One of two fixed uprights in the mast of a 3,000 kg stacker; a moving upright rises beside it on rollers. The rollers are 111.5 mm in diameter, picked larger or smaller in half-millimetre steps to suit the channel as rolled, and 32 mm wide, and run up and down inside this part. Each presses fore or aft with up to 26 kN; bronze pads in their ends take the side load. The moving upright's back lies 272 mm from the truck's middle, and the rollers end at 309 mm. A lift cylinder stands outside, from 331.5 mm on, and its collar near the top from 328 mm. Above, a beam comes down to 1,739 mm over the floor. A further roller is fixed inside at 1,685 mm, by one M16 countersunk screw from outside, with its axis 55.75 mm behind the part's front. Its foot, 4 mm thick, lies on the web and bears on the inside of the front flange, which takes its load. The whole part bends fore and aft with about 13 kN m. 150 are needed a year.

The rollers need two parallel tracks and a web for the side pads, so this is a channel. I saw it from hot-rolled mast profile, 16MnCr5 with a certified yield of 450 MPa. A 26 kN roller bearing on 30 mm of its width presses the track with 0.418 × √(26,000 × 210,000 / (30 × 56)) = 750 MPa, which would be hard on plain structural steel.

The section is 144 mm deep with 16 mm walls, which leaves 112 mm inside: 0.5 mm of play for the roller. The flanges are 50 mm wide, so the channel fits between moving upright and cylinder with about 5 mm on each side, and 1 mm at the cylinder's collar. Its section modulus is 117 cm³, and 13 kN m makes 111 MPa.

It runs from 70 to 1,730 mm over the floor, 9 mm short of the beam. The only machining is one countersunk hole for the M16 screw, whose head must not stand out toward the cylinder, and a short seat for the top roller's foot.

No rolled profile has sharp inner corners. The rollers' edges are rounded by 1 mm and pass 2 mm from the web, so they run on the flange from 3 mm off the web and would ride up on a larger round. I order the profile with inner corners of 2.5 mm at most, and draw them at that. On such a round the top roller's foot would stop 2.5 mm short of the front flange, which is to take its load. It reaches into the corner over 50 mm, so the corner is milled out square there over 60 mm, flush with web and flange.

The model, in build123d:

```python
"""Far outer upright. z is the height over the floor. y = 0 is the web's outer face, 327 mm from the truck's middle; x = 0 is the middle of the
144 mm depth, and the front looks to -x."""

import math
from functools import cache
from build123d import *

OUTER_X, OUTER_Y, OUTER_Z, OUTER_WALL = (34, 178), (277, 327), (70, 1730), 16
INNER_X = (18, 128)
INNER_Y = (222, 272)
TOP_ROLLER_Z = 1685
ROLLER_PLAY = 0.5
CLEAR = {3: 3.4, 4: 4.5, 5: 5.5, 6: 6.6, 8: 9, 10: 11, 12: 13.5, 16: 17.5, 20: 22}
WAYS = {"+X": (1, 0, 0), "-X": (-1, 0, 0), "+Y": (0, 1, 0), "-Y": (0, -1, 0), "+Z": (0, 0, 1), "-Z": (0, 0, -1)}


def outline(*corners):
    """A face through corners (u, v) or (u, v, radius)."""
    points, ends, edges = [Vector(*c[:2]) for c in corners], [], []
    for k, corner in enumerate(corners):
        p, radius = points[k], corner[2] if len(corner) > 2 else 0
        a, b = (points[k - 1] - p).normalized(), (points[(k + 1) % len(points)] - p).normalized()
        half = math.radians(a.get_angle(b)) / 2
        back = radius / math.tan(half) if radius else 0
        ends.append((p + a * back, radius and p + (a + b).normalized() * (radius / math.sin(half) - radius), p + b * back))
    for (start, middle, end), following in zip(ends, ends[1:] + ends[:1]):
        if middle:
            edges.append(Edge.make_three_point_arc(start, middle, end))
        if (following[0] - end).length > 1e-6:
            edges.append(Edge.make_line(end, following[0]))
    face = Face(Wire(edges))
    return face if face.normal_at().Z > 0 else -face


def mirrored(*corners, index=0):
    """The corners, and back again with that coordinate negated."""
    return [*corners, *[tuple(-v if k == index else v for k, v in enumerate(c)) for c in corners[::-1]]]


def channel(back, flange, wall, corner):
    """A channel's section: its back lies on v = 0 and its flanges point to -v. Its inner corners are rounded."""
    return outline(*mirrored((back / 2, 0), (back / 2, -flange), (back / 2 - wall, -flange), (back / 2 - wall, -wall, corner)))


def spots(way, level, points):
    """Places on the face at that level which looks that way; points give the two other coordinates."""
    k = "XYZ".index(way[1])
    return [Location(Plane((*p[:k], level, *p[k:]), (0, 1, 0) if k == 0 else (1, 0, 0), WAYS[way])) for p in points]


def slab(axis, low, high, sketch, mode=Mode.ADD):
    """Extrudes a sketch along X (drawn in y, z), Y (x, z) or Z (x, y)."""
    plane = {"X": Plane.YZ.offset(low), "Y": Plane.XZ.offset(-low), "Z": Plane.XY.offset(low)}[axis]
    extrude(plane * sketch, high - low, dir=WAYS["+" + axis], mode=mode)


def countersink(places, d, sink, depth):
    with Locations(*places):
        CounterSinkHole(d / 2, sink / 2, depth, 90)


STUB_COLLAR = 5
SIDE_GAP = 2
OUTER_MID = sum(OUTER_X) / 2
MAST_ROLLER = (40, OUTER_X[1] - OUTER_X[0] - 2 * OUTER_WALL - ROLLER_PLAY, OUTER_Y[1] - OUTER_WALL - SIDE_GAP - INNER_Y[1] - STUB_COLLAR, 60)
TOP_ROLLER = (40, 76, MAST_ROLLER[2], 54)
TOP_ROLLER_X = INNER_X[1] - (ROLLER_PLAY + TOP_ROLLER[1]) / 2
STUB_SINK = 36
CORNER = 2.5  # the profile's inner rounds, at most: the rollers would ride up on larger ones
FOOT_SEAT_Z = (TOP_ROLLER_Z - 30, TOP_ROLLER_Z + 30)


@cache
def make_far_outer_upright():
    """The front inner corner is milled square where the top roller's foot bears on the flange."""
    front, web = (OUTER_X[0] - OUTER_X[1]) / 2 + OUTER_WALL, -OUTER_WALL
    with BuildPart() as part:
        slab("Z", *OUTER_Z, channel(OUTER_X[1] - OUTER_X[0], OUTER_Y[1] - OUTER_Y[0], OUTER_WALL, CORNER))
        slab("Z", *FOOT_SEAT_Z, outline((front, web), (front + CORNER, web), (front + CORNER, web - CORNER), (front, web - CORNER)), Mode.SUBTRACT)
        countersink(spots("+Y", 0, [(TOP_ROLLER_X - OUTER_MID, TOP_ROLLER_Z)]), CLEAR[16], STUB_SINK, OUTER_WALL)
    return part.part


result = make_far_outer_upright()
```
